This is the white front cover of a restaurant robot, from its scanner slot up to its shoulders. Datum: floor under the robot's centre, y to the rear, z up.

- It begins at z = 171. Below that the scanner looks out.
- It meets the rear cover at y = 30.
- It frames a grey chest panel. The seam starts in a round tip of radius 66 at z = 257, is 132 wide at z = 440, and 279 wide at z = 690. From there it runs on upward at x = ±139.5, first along the panel, then along a separate cap that closes the top. The panel's rim is bonded behind your edge.
- An oval pad, 120 along y and 140 high, sits on each flank at y = 13, z = 568, across the rear seam.

Leave seams 1 mm wide. The deck inside reaches x = ±208 and y = -204 at z = 171. The bumper below reaches x = ±220 and y = -219 and moves back 8 mm, and it must always touch first. Tooling money is short. 300 a year.

A cover over 400 mm wide at 300 a year, with little money for tools, points to vacuum forming. I use white ABS with a 3 mm wall.

The deck and the bumper leave a narrow band for the lower edge. At z = 171 the outside lies at x = ±217 and y = -209. The inside then clears the deck, and the front stays 2 mm behind the bumper even when that is pushed fully back.

The rear edge lies on the widest line of the body. From there the flanks only close towards the front, so the shell draws off its tool in one direction.

All openings are routed after forming. The edges at the chest panel, the cap and the rear cover lie 0.5 mm back from their seams, and the side openings leave 1 mm round the pads. The chest opening runs out at the top, so the two flanks join only below the tip, from z = 171 to 257.

Six arched ripples on each flank, and one more groove over each end of the slot, are 0.9 mm deep. They are routed from each side after forming, which keeps the tool smooth and leaves 2.1 mm of wall.

The part in CadQuery (millimetres):

```python
"""Front shell."""

import math
import cadquery as cq

TOP = 780
WALL = 3
SHUT = 0.5
SEAM_Y = 30  # the shells meet at the widest line, where the slot ends, so that they leave their tools
FULL_FRONT, FULL_BACK, DRAFT = 2.4, 2.1, 0.06  # how full the sections are; lean of the flanks from the seam
ROWS = [(100, 221, -209, 209), (171, 217, -209, 197), (230, 208, -208, 183), (300, 194, -207, 167), (370, 183, -204, 158), (440, 182, -197, 158),
        (510, 190, -187, 167), (580, 195, -174, 181), (640, 186, -156, 190), (685, 169, -135, 188), (720, 145, -109, 176), (745, 117, -82, 155)]
SLOT_HIGH = 171
SCREEN_LEAN = 39
SCREEN = cq.Plane((0, -137, 688), (1, 0, 0), (0, -math.cos(math.radians(SCREEN_LEAN)), math.sin(math.radians(SCREEN_LEAN))))
CAP_HALF, TONGUE_R, TONGUE_Z = 139.5, 66, 323
LAPEL = [(TONGUE_R, 440), (69, 480), (81, 512), (99, 546), (117, 581), (130, 617), (137, 650), (CAP_HALF, 690)]  # x, z
RIPPLE_Y, RIPPLE_Z, RIPPLE_RADII = -22, 262, range(74, 140, 13)
RIPPLE_BALL, RIPPLE_DEPTH, RIPPLE_START = 8, 0.9, 160
ARCH = (66, 185, 50, 194, 45)  # the groove over each end of the slot: y, z, radius, first and last angle
EAR_Y = 13
EAR_Z = 568
EAR_OVAL = (120, 140)


def profile(column):
    """Side (1), front (2) or back (3) line of the body: distance from the middle, or for front and back from the seam, height."""
    points = [(abs(row[column] - SEAM_Y * (column > 1)), row[0]) for row in ROWS] + [(0, TOP)]
    line = cq.Edge.makeSpline([cq.Vector(*p) for p in points], tangents=[cq.Vector(0, 1, 0), cq.Vector(-1, 0, 0)])
    return [line.positionAt(k / 400).toTuple()[:2] for k in range(401)]


PROFILES = [profile(column) for column in (1, 2, 3)]


def section(z):
    """Half width, depth in front of the seam, depth behind it and lean of the body at a height."""
    sizes = []
    for line in PROFILES:
        (r0, z0), (r1, z1) = next(((a, b) for a, b in zip(line, line[1:]) if b[1] >= z), line[-2:])
        sizes.append(r0 + (r1 - r0) * (z - z0) / (z1 - z0))
    return (*sizes, DRAFT * min(1, (sizes[0] / CAP_HALF) ** 3))


def flank(sizes, y):
    """Half width of a section at y."""
    half, front, back, lean = sizes
    depth, full = (back, FULL_BACK) if y > SEAM_Y else (front, FULL_FRONT)
    t = min(abs(y - SEAM_Y) / depth, 1)
    return (half - lean * depth * t * (1 - t) ** 2) * (1 - t ** full) ** (1 / full)


def face_y(sizes, x, side=-1):
    """Front (-1) or back (1) of a section at x."""
    near, far = SEAM_Y, SEAM_Y + side * sizes[1 if side < 0 else 2]
    for _ in range(30):
        mid = (near + far) / 2
        near, far = (mid, far) if flank(sizes, mid) > abs(x) else (near, mid)
    return near


def rim_points(sizes, z, count=48):
    """Points round a section, anticlockwise from the middle of the back."""
    points = []
    for k in range(count):
        s, c = math.sin(2 * math.pi * k / count), math.cos(2 * math.pi * k / count)
        depth, full = (sizes[2], FULL_BACK) if c > 0 else (sizes[1], FULL_FRONT)
        y = SEAM_Y + depth * c * (abs(s) ** full + abs(c) ** full) ** (-1 / full)
        points.append(cq.Vector(-math.copysign(flank(sizes, y), s) if k % (count // 2) else 0, y, z))
    return points


def closed(points):
    return cq.Wire.assembleEdges([cq.Edge.makeSpline(points, periodic=True, parameters=list(range(len(points) + 1)))])


def skin(inset=0):
    """The body as one solid, moved in by inset square to its surface."""
    side, wires = PROFILES[0], []
    for k in [*range(0, 389, 12), 396]:
        below, row, above = (rim_points(section(z), z) for _, z in (side[max(k - 2, 0)], side[k], side[k + 2]))
        points = [p - (row[(i + 1) % len(row)] - row[i - 1]).cross(above[i] - below[i]).normalized() * inset for i, p in enumerate(row)]
        wires.append(closed(points if 0 < k < 396 else [cq.Vector(p.x, p.y, points[0].z) for p in points]))
    return cq.Solid.makeLoft(wires)


def on_flank(y, z):
    """A point of the left flank and its outward normal."""
    x = lambda y, z: flank(section(z), y)
    return cq.Vector(x(y, z), y, z), cq.Vector(2, x(y - 1, z) - x(y + 1, z), x(y, z - 1) - x(y, z + 1)).normalized()


def shirt_outline(grow, offset):
    """The chest panel and the front of the cap, seen square to the leaning plane SCREEN; grow moves the edge outward."""
    tongue = [(TONGUE_R * math.sin(a), TONGUE_Z - TONGUE_R * math.cos(a)) for a in map(math.radians, range(0, 91, 15))]
    points = [SCREEN.toLocalCoords(cq.Vector(x, face_y(section(z), x), z)) for x, z in tongue + [(TONGUE_R, TONGUE_Z + 20), (TONGUE_R, 400)] + LAPEL]
    line = cq.Edge.makeSpline([cq.Vector(p.x, p.y, 0) for p in points], tangents=[cq.Vector(1, 0, 0), cq.Vector(0, 1, 0)], scale=False)
    ways = [line.tangentAt(k / 60) for k in range(61)]
    edge = [line.positionAt(k / 60) + way.cross(cq.Vector(0, 0, grow)) for k, way in enumerate(ways)]
    edge = [(p.x, p.y) for p in edge]
    curve = [(-x, y) for x, y in edge[:0:-1]] + edge
    end = ways[-1]
    return (
        cq.Workplane(SCREEN)
        .workplane(offset=offset)
        .spline(curve, tangents=[(end.x, -end.y), (end.x, end.y)], scale=False)
        .lineTo(edge[-1][0], 250)
        .lineTo(-edge[-1][0], 250)
        .close()
    )


def ripple(y, z, radius, first, last, count=16):
    """Centres of the ball that hollows an arched groove of the left flank; it runs out at both ends."""
    centres = []
    for k in range(count + 1):
        a = math.radians(first + (last - first) * k / count)
        point, normal = on_flank(y + radius * math.cos(a), z + radius * math.sin(a))
        centres.append(point + normal * (RIPPLE_BALL - RIPPLE_DEPTH + (RIPPLE_DEPTH + 0.5) * (2 * k / count - 1) ** 4))
    return centres


RIPPLES = [(RIPPLE_Y, RIPPLE_Z, radius, RIPPLE_START, math.degrees(math.acos((SEAM_Y - 5 - RIPPLE_Y) / radius))) for radius in RIPPLE_RADII]


def ripples(*arcs):
    grooves = []
    for arc in arcs:
        path = cq.Edge.makeSpline(ripple(*arc))
        rings = []
        for k in range(17):
            t = path.tangentAt(k / 16)
            plane = cq.Plane(path.positionAt(k / 16), cq.Vector(1, 0, 0) - t * t.x, t)
            rings.append(cq.Workplane(plane).circle(RIPPLE_BALL).val())
        grooves.append(cq.Solid.makeLoft(rings))
    return grooves + [groove.mirror("YZ") for groove in grooves]


shirt = shirt_outline(SHUT, -300).extrude(600)

# The opening of a side pad.
ears = (
    cq.Workplane("YZ", origin=(-300, EAR_Y, EAR_Z))
    .ellipse(*(size / 2 + 2 * SHUT for size in EAR_OVAL))
    .extrude(600)
)

shell = (
    cq.Workplane("XY", origin=(-250, -250, SLOT_HIGH))
    .box(500, 250 + SEAM_Y - SHUT, TOP + 10 - SLOT_HIGH, centered=False)
    .cut(shirt)
    .cut(ears)
    .intersect(cq.Workplane(obj=skin(0)))
    .cut(cq.Workplane(obj=skin(WALL)))
)

result = cq.Workplane(obj=shell.val().cut(*ripples(*RIPPLES, ARCH)).clean())
```
